- Connects a robot's arm to its drive shaft. 200 a year.
- Loads: 30 N m of torque, reversing at every cycle; 220 N along the shaft, acting 362 mm off its axis.
- Datum: the face where the arm's root bears, z toward the drive.
- Shaft: a 1 : 10 taper, 17.1 mm at its end (z = -18), thicker toward the drive. An M8 screw with a 26 mm washer pulls from the end. A 5 mm key at 0 degrees stands out to 11.2 mm from the axis, from z = -15.5 to 4.5.
- Arm's root: a 10 mm floor with a 30 mm bore, four M5 screws on 20.5 mm radius at 45 degrees, and a 4 mm dowel at 180 degrees on the same radius.
- Box front: a 1.5 mm sheet at z = 6 with a 100 mm hole, to be screened as far as possible without touching.
- A 30 mm spline nut begins at z = 9, on the axis.
- Stroke: in every cycle the shaft carries arm and collar 20 mm away from the drive and back, while sheet and nut stay. All places here are with the arm drawn in.

The torque reverses all day, so nothing may rattle. The taper does the work. An M8 screw at 17 kN, with friction of 0.12 on a mean radius of 9.1 mm, holds about 110 N m, well over three times the load. The key only sets the angle, and its keyway leaves 3.2 mm of wall at its corners.

I turn the collar from C45. A boss of 30 mm, 19 long, centres the arm's root and gives the taper 25 mm of length together with the 6 mm web. It ends 1 mm beyond the shaft, so the washer draws it up and never bottoms.

The web carries four M5 threads and a pressed dowel. Against tilt the root bears on a broad face.

Outside, the collar is 84 mm across, with a thin skirt that reaches 5.5 mm behind the web through the sheet's hole. It leaves an open ring of 8 mm while the arm is drawn in. At full stroke the skirt stands 14.5 mm in front of the sheet and no longer screens the hole. A finger fits in there and is caught when the arm comes back, so the robot may run only behind a closed guard. The recess inside the skirt clears the spline nut by 3 mm. The taper is bored from its wide end and the keyway broached.

CAD program (CadQuery, mm):

```python
"""Collar."""

import cadquery as cq

LEAD_IN = 0.5
SLIP = 0.04
UNDERSIZE = 0.02

HUB_D = 84
HUB_WEB = 6
HUB_L = 11.5
HUB_BOSS = 30
HUB_BOSS_L = 19
HUB_SCREW_R = 20.5
SEAT_D = 17
TAPER = 0.1
KEY_W = 5
KEYWAY_TO = 11.5

boss_r = (HUB_BOSS - SLIP) / 2
rim_r = HUB_D / 2
recess_r = 78 / 2
seat_r0 = SEAT_D / 2
seat_r1 = (SEAT_D + TAPER * (HUB_BOSS_L + HUB_WEB)) / 2
lean = TAPER / 2 * LEAD_IN

section = [
    # outside, from the boss up to the rim
    (boss_r - LEAD_IN, -HUB_BOSS_L),
    (boss_r, -HUB_BOSS_L + LEAD_IN),
    (boss_r, 0),
    (rim_r - LEAD_IN, 0),
    (rim_r, LEAD_IN),
    (rim_r, HUB_L - LEAD_IN),
    (rim_r - LEAD_IN, HUB_L),
    # inside, from the recess down the tapered seat
    (recess_r + LEAD_IN, HUB_L),
    (recess_r, HUB_L - LEAD_IN),
    (recess_r, HUB_WEB),
    (seat_r1 + LEAD_IN, HUB_WEB),
    (seat_r1 - lean, HUB_WEB - LEAD_IN),
    (seat_r0 + lean, -HUB_BOSS_L + LEAD_IN),
    (seat_r0 + LEAD_IN, -HUB_BOSS_L),
]

collar = cq.Workplane("XZ").polyline(section).close().revolve(360, (0, 0), (0, 1))

keyway = (
    cq.Workplane("XY", origin=(0, 0, -HUB_BOSS_L))
    .box(KEYWAY_TO, KEY_W, HUB_BOSS_L + HUB_WEB, centered=(False, True, False))
)
taps = (
    cq.Workplane("XY")
    .polarArray(HUB_SCREW_R, 45, 360, 4)
    .circle(5 / 2)
    .extrude(HUB_WEB)
)
dowel = (
    cq.Workplane("XY")
    .pushPoints([(-HUB_SCREW_R, 0)])
    .circle((4 - UNDERSIZE) / 2)
    .extrude(HUB_WEB)
)

result = collar.cut(keyway).cut(taps).cut(dowel)
```
